This housing holds the output bearing and the fixed gear ring of a robot's largest joint, and mounts the joint in its link. Heights are from the link's seat; plus is toward the output.

- Link seat: 100 mm bore, eight M4 threads on a 113 mm circle, one 3.1 mm hole for a 3 mm dowel.
- Crossed roller bearing, 90 mm outside, 13 mm wide: from +6 to +19. A ring with eight M3 screws on a 97 mm circle clamps it.
- Fixed gear ring, 85 mm outside: −15 to −25. Twelve M4 screws on a 75 mm circle pass it into the motor housing, whose 85 mm nose follows to −29.
- A flexible cup, 63.5 mm across, turns inside.
- At some joints a key must reach M4 screws on the 113 mm circle from behind.
- Above the seat, stay within 127 mm diameter.
- Loads: 176 N m of torque, and 252 N m in a rare stop by the brake alone; 136 N m of tilt, and 252 N m when the next joint stops by its brake alone. Grease inside.
- 120 a year.

Bearing and gear ring must share one axis, so both seats belong in one turned piece. 7075-T6 bar gives strong threads and keeps the arm light.

The mounting flange is 123 mm across and 6 mm thick, with a pilot for the 100 mm bore. Tilt asks at most 4 × 252 / (8 × 0.113) = 1115 N of a screw tightened to about 3 kN. Torque asks 176 / 0.0565 / 8 = 390 N of grip at each, so friction must reach 0.13. In a stop by the brake alone it must reach 0.19, which a plain joint may not give, so a dowel in a reamed hole backs it up. That needs a test. The link's hole leaves the dowel 0.1 mm of play: the joint can slip by 0.1° before the dowel bears, so the arm must be calibrated again after such a stop.

Inside, a floor between bearing and gear ring takes the twelve M4 screws. It lies 7 mm behind the bearing, so the 4 mm heads stay clear. Its bore leaves 1.5 mm round the cup. The wall round the gear ring is 3.5 mm.

Two 5.5 mm holes in the flange let a key through; the joint turns to bring each screw over one. A chamfer at the bearing's mouth holds an O-ring against the grease.

The model, in build123d:

```python
"""Large gear housing. Here z = 0 lies 35 mm above the link's seat; plus is toward the output."""

import math
from dataclasses import dataclass, replace
from build123d import *

ARM_R = 68  # round ends of the links
BAND_GAP, BAND_T = 35, 3  # between two links at a rolling joint, and the band that closes it
FLIP = Rot(180, 0, 0)


def tan(degrees):
    return math.tan(math.radians(degrees))


def polar(r, degrees):
    return r * math.cos(math.radians(degrees)), r * math.sin(math.radians(degrees))


FIT = 0.02
BOND = 0.025
PITCH = {2.5: 0.45, 3: 0.5, 4: 0.7, 5: 0.8, 6: 1, 8: 1.25, 10: 1.5, 12: 1.75}
CLEAR = {2.5: 2.9, 3: 3.4, 4: 4.5, 5: 5.5, 6: 6.6, 8: 9, 10: 11, 12: 13.5}
DOWEL_HOLE = 2.98


@dataclass(frozen=True)
class Holes:
    """Like holes. Each place is a mouth, with z pointing out of the metal."""
    places: tuple
    d: float
    depth: float
    kind: str = "drill"  # or "tap", "ream"
    blind: bool = False
    sink: tuple = None  # a counterbore's diameter and depth
    cone: float = 0  # a countersink's diameter

    @property
    def drill_d(self):
        size = self.d - {"tap": PITCH.get(self.d), "ream": 0.2}.get(self.kind, 0)
        return round(size + 0.001, 1) if size > 2.5 else round(size, 2)

    @property
    def drill_depth(self):
        return self.depth + self.blind * {"tap": 2 * PITCH.get(self.d, 0), "ream": 1}.get(self.kind, 0)

    @property
    def seats(self):
        """Where the screws' heads bear."""
        return [p * Pos(0, 0, -self.sink[1] if self.sink else 0) for p in self.places]


def ring_of(r, count, z, start=0.0, up=True, at=Location()):
    return tuple(at * Pos(*polar(r, start + 360 * k / count), z) * (Location() if up else FLIP) for k in range(count))


def drill(*families, over=0.0):
    """Cuts families of holes from the part that is being built; over: how far they begin above their mouths."""
    for h in families:
        r, core = h.d / 2, h.drill_d / 2
        mouth = [(h.sink[0] / 2, over), (h.sink[0] / 2, -h.sink[1]), (r, -h.sink[1])] if h.sink else [(h.cone / 2, over), (r, r - h.cone / 2)] if h.cone else [(r, over)]
        line = [(0, over), *mouth, (r, -h.depth)]
        if h.blind and core < r:
            line += [(core, -h.depth), (core, -h.drill_depth)]
        line.append((0, -h.drill_depth - h.blind * core * tan(31)))
        cutter = Solid.revolve(Face(Wire.make_polygon([(u, 0, v) for u, v in line])), 360, Axis.Z)
        add([p * cutter for p in h.places], mode=Mode.SUBTRACT)


def chamfered(outline):
    """An outline of (r, z) and (r, z, chamfer) corners as plain points."""
    points = []
    for before, corner, after in zip(outline[-1:] + outline[:-1], outline, outline[1:] + outline[:1]):
        size = corner[2] if len(corner) > 2 else 0
        for other in (before, after) if size else (corner,):
            share = size / math.dist(corner[:2], other[:2]) if size else 0
            points.append(tuple(round(c + (o - c) * share, 4) for c, o in zip(corner[:2], other[:2])))
    return [p for p, q in zip(points, points[1:] + points[:1]) if p != q]


def turned(outline, *holes):
    """A piece revolved about Z, with its holes."""
    with BuildPart() as piece:
        with BuildSketch(Plane.XZ):
            Polygon(*chamfered(outline), align=None)
        revolve(axis=Axis.Z)
        drill(*holes)
    return piece.part


CAP_T = 3
SHIM_T = 0.2  # friction shims from cup to sensor to flange to link, and the shim that sets the rotor's end play
TUBE_SEAL_T = 3
WAVE_COLLAR = 2.5
MOTOR_SPIGOT = 4
ROTOR_SEAL_T = 4
ROTOR_SEAL_SET = 0.4
WAVE_HUB = 5
LEDGE_T = 0.8
GLAND = 1.4
CLAMP_RING_GAP = 0.1
THIN_BUSH = (3.2, 4.5)
THICK_BUSH = (4.6, 6)
STANDOFF_L = 5
MAGNET_T = 2
MAGNET_GAP = 1.3
RING_LIP = 0.8
RING_SHIM_T = 0.7
BOARD_T = 1.6
CLAMP_POST_L = 10
LOOM_CLAMP_EAR = 3
BOLTS, GEAR_BOLTS = 8, 12
STAGGER, DOWEL_AT = 180 / BOLTS, 90 / BOLTS  # degrees from the first bolt
DRIVER_WAY, DRIVER_WAY_ATS = 5.5, (180 + STAGGER, 180 + 3 * STAGGER)  # a rolling joint is turned until each of its link's screws stands over one of these two holes


@dataclass(frozen=True)
class Drive:
    """One size of joint drive. The defaults are those of axes 1 and 2."""
    name: str = "Large"
    frame: str = "Large"  # the size whose output flange, sensor, hub, bearings and clamp ring it shares
    rated: int = 140
    peak: int = 176
    ratio: int = 160
    screw: float = 4  # output flange, mounting flange
    light_screw: float = 3  # clamp ring, cap, wave generator
    rim_r: float = 50  # output flange
    rim_t: float = 9
    face_z: float = -SHIM_T  # under the link's friction shim
    link_bolt_r: float = 46
    well_r: float = 29.5
    web_z: float = -9  # the back of the flange's web
    boss_r: float = 33
    hub_bolt_r: float = 25
    sensor_plate: float = 4
    neck: tuple = (11, 6)  # the sensor's measuring tube: radius, length
    cup_bore_r: float = 10
    bearing: tuple = (30, 45, 13, 37.1)  # crossed rollers: bore radius, outer radius, width, rollers' radius
    bearing_z: float = -16
    seal: tuple = (40, 4)  # outer radius, width
    clamp_r: float = 52.5
    clamp_t: float = 5
    clamp_bolt_r: float = 48.5
    mount_z: float = -BAND_GAP
    mount_t: float = 6
    mount_r: float = 61.5
    mount_bolt_r: float = 56.5
    pilot_r: float = 50
    shell_r: float = 46
    floor_z: float = -36
    ledge_r: float = 41.8
    cup_r: float = 31.75
    cup_z: float = -28  # the flexspline's boss on the sensor
    cup_boss: tuple = (20, 5)  # radius, thickness
    cup_screw: float = 5
    cup_bolt_r: float = 15
    gear_l: float = 32
    gear_r: float = 42.5
    gear_t: float = 10
    gear_screw: float = 4
    gear_bolt_r: float = 37.5
    gear_grip: float = 6  # thread engaged in the motor housing
    wave_t: float = 3
    wave_bolt_r: float = 12
    front_bearing: tuple = (15, 18.5, 4)  # 6706
    wall_t: float = 10.5  # between gear and motor
    stator_r: float = 42.5
    gap_r: float = 31.5
    rotor_r: float = 25.5
    stack: float = 13
    overhang: float = 5.5  # end windings
    stator_rim: float = 2.2
    motor_r: float = 48.5
    cap_bolt_r: float = 45.5
    brake_r: float = 34
    brake_t: float = 10
    disc_r: float = 31
    lead_r: float = 37
    lead_d: float = 2
    bush: tuple = THICK_BUSH

    well_z = property(lambda d: d.face_z - d.screw)
    hub_z = property(lambda d: d.web_z - SHIM_T - d.sensor_plate)
    gauge_hole_r = property(lambda d: d.neck[0] + 2.5)
    bearing_back = property(lambda d: d.bearing_z - d.bearing[2])
    hub_back = property(lambda d: d.cup_z - d.cup_boss[1] + 1.5)
    gear_back = property(lambda d: d.cup_z - d.gear_l)
    shaft_z = property(lambda d: d.gear_back - WAVE_HUB)
    rotor_seal_z = property(lambda d: d.gear_back - ROTOR_SEAL_SET)
    front_bearing_z = property(lambda d: d.rotor_seal_z - ROTOR_SEAL_T - LEDGE_T - d.front_bearing[2])
    wall_back = property(lambda d: d.gear_back - d.wall_t)
    stack_z = property(lambda d: d.wall_back - 1 - d.overhang)
    winding_back = property(lambda d: d.stack_z - d.stack - d.overhang)
    brake_back = property(lambda d: d.winding_back - 1 - d.brake_t)
    cap_back = property(lambda d: d.brake_back - CAP_T)
    board_z = property(lambda d: d.cap_back - STANDOFF_L)
    rear_bearing_z = property(lambda d: d.cap_back + 1 + SHIM_T)
    seal_floor = property(lambda d: d.shaft_z - WAVE_COLLAR - 0.2 - TUBE_SEAL_T)
    magnet_z = property(lambda d: d.board_z + MAGNET_GAP)
    board_top = property(lambda d: d.board_z - BOARD_T)
    ring_z = property(lambda d: d.board_top - MAGNET_GAP - MAGNET_T)
    tube_back = property(lambda d: d.ring_z + RING_LIP + RING_SHIM_T)
    tube_length = property(lambda d: d.well_z - d.tube_back)
    clamp_z = property(lambda d: d.board_top - CLAMP_POST_L - LOOM_CLAMP_EAR)


LARGE = Drive()
SMALL = Drive(
    name="Small", frame="Small", rated=20, peak=40, ratio=120, screw=3, light_screw=2.5,
    rim_r=38, rim_t=6, face_z=0, link_bolt_r=34.5, well_r=20.2, web_z=-6, boss_r=22.5, hub_bolt_r=17, sensor_plate=3, neck=(7.5, 5.5), cup_bore_r=7.25,
    bearing=(20, 32.5, 10, 26), bearing_z=-12, seal=(28, 3), clamp_r=39, clamp_t=4, clamp_bolt_r=35.5,
    mount_z=-31, mount_t=5, mount_r=45.5, mount_bolt_r=42.5, pilot_r=35, shell_r=33, floor_z=-26, ledge_r=30,
    cup_r=21.6, cup_z=-21, cup_boss=(13.6, 4), cup_screw=3, cup_bolt_r=9.75, gear_l=13, gear_r=30, gear_t=5, gear_screw=3, gear_bolt_r=27, gear_grip=4,
    wave_t=2, wave_bolt_r=10.25, front_bearing=(12.5, 16, 4), wall_t=5.5,
    stator_r=25, gap_r=17.5, rotor_r=13, stack=8, overhang=4, stator_rim=1.6, motor_r=30.5, cap_bolt_r=27.7,
    brake_r=24, brake_t=8, disc_r=20.5, lead_r=22.3, lead_d=1.1, bush=THIN_BUSH)
ROLLING = replace(LARGE, name="Rolling", rim_r=ARM_R - BAND_T - 2 * BOND, link_bolt_r=LARGE.mount_bolt_r)


def gear_housing_outline(d):
    top, flange, end, seat = d.bearing_z + 1, d.mount_z + d.mount_t, d.gear_back - MOTOR_SPIGOT, d.gear_back + d.gear_t
    return [(d.bearing[1], top, GLAND - CLAMP_RING_GAP), (d.clamp_r, top, 0.3), (d.clamp_r, flange), (d.mount_r, flange, 0.3), (d.mount_r, d.mount_z, 0.3),
            (d.pilot_r - FIT, d.mount_z), (d.pilot_r - FIT, d.mount_z - 3, 0.5), (d.shell_r, d.mount_z - 3), (d.shell_r, end, 0.3), (d.gear_r, end, 0.4),
            (d.gear_r, seat), (d.cup_r + 1.5, seat, 0.3), (d.cup_r + 1.5, d.floor_z, 0.3), (d.ledge_r, d.floor_z), (d.ledge_r, d.bearing_back, 0.3), (d.bearing[1], d.bearing_back)]


def driver_ways(at, depth):
    return Holes(tuple(p for a in DRIVER_WAY_ATS for p in ring_of(ROLLING.link_bolt_r, 1, 0, a, at=at)), DRIVER_WAY, depth)


def gear_housing_holes(d):
    flange = d.mount_z + d.mount_t
    return dict(
        mount=Holes(ring_of(d.mount_bolt_r, BOLTS, flange), CLEAR[d.screw], d.mount_t),
        clamp=Holes(ring_of(d.clamp_bolt_r, BOLTS, d.bearing_z + 1, STAGGER), d.light_screw, 7.5, "tap", True),
        gear=Holes(ring_of(d.gear_bolt_r, GEAR_BOLTS, d.floor_z), CLEAR[d.gear_screw], d.floor_z - d.gear_back - d.gear_t),
        dowel=Holes(ring_of(d.mount_bolt_r, 1, flange, 2 * DOWEL_AT), DOWEL_HOLE, d.mount_t, "ream"),
        **({} if d is SMALL else {"driver": driver_ways(Pos(0, 0, flange), d.mount_t)}))


d = LARGE

result = turned(gear_housing_outline(d), *gear_housing_holes(d).values())
```
